We need the rear wall of a welded steel column that carries a robot's beam. It closes the box between two upright side plates, each 8 mm thick, with 114 mm between their inner faces.

Take the rear edge of the side plates at the foot plate's top as datum. From there the edge leans forward to a corner 40 mm ahead and 155.5 mm up. It then leans back to a point 11 mm ahead and 318 mm up, where it meets the underside of the top flange. The corner is blended with a radius of 520 mm. The wall must finish flush with this edge. The column's front wall is at least 300 mm ahead.

When the robot brakes, it twists the column about the vertical with up to 1,500 N m. The wall is joined to both side plates, the foot plate and the flange. Indoors, painted; 60 a year.

The wall has to make the column a closed box, because a box resists twist far better than two separate plates. I cut it as a flat strip from 6 mm S235 and roll it to the 520 mm radius, with short straight ends. It is 114 mm wide, so it drops between the side plates and its rear face follows their edges.

Stress does not set the thickness. The box encloses about 300 x 122 mm, so 1,500 N m gives 1,500,000 / (2 x 36,600) = 20 N/mm of shear flow, under 4 MPa in 6 mm. That thickness welds well to the 8 mm plates.

The ends are cut square, although the strip meets foot and flange at a slant. I shorten each end by that slant. The inner edge then touches the plate, and a wedge of 1 to 1.5 mm stays open at the rear for the weld. No bevel has to be cut.

The model, in CadQuery:

```python
"""Pedestal back."""

import math
import cadquery as cq

Z = cq.Vector(0, 0, 1)

FOOT = (380, 210, 19.5)
PEDESTAL_W, SIDE_T, STRIP_T = 130, 8, 6
FLANGE_Z = (337.5, 352)
BACK_LINE = [(-152, FOOT[2]), (-112, 175, 520), (-141, FLANGE_Z[0])]

foot, bend, top = (cq.Vector(p[0], p[1]) for p in BACK_LINE)
came, goes = (bend - top).normalized(), (foot - bend).normalized()

# square ends stand off the plates by their slant
start = top + came * (STRIP_T * abs(came.x / came.y))
end = foot - goes * (STRIP_T * abs(goes.x / goes.y))

# the bend's arc, and the way through the metal on either side of it
reach = BACK_LINE[1][2] * math.tan(came.getAngle(goes) / 2)
arc_start, arc_end = bend - came * reach, bend + goes * reach
upper, lower = Z.cross(came) * STRIP_T, Z.cross(goes) * STRIP_T

back = (
    cq.Workplane("XZ", origin=(-BACK_LINE[0][0], 0, -FOOT[2]))
    .moveTo(start.x, start.y)
    .lineTo(arc_start.x, arc_start.y)
    .tangentArcPoint((arc_end.x, arc_end.y), relative=False)
    .lineTo(end.x, end.y)
    .lineTo(end.x + lower.x, end.y + lower.y)
    .lineTo(arc_end.x + lower.x, arc_end.y + lower.y)
    .tangentArcPoint((arc_start.x + upper.x, arc_start.y + upper.y), relative=False)
    .lineTo(start.x + upper.x, start.y + upper.y)
    .close()
    .extrude(PEDESTAL_W / 2 - SIDE_T, both=True)
)

result = back
```
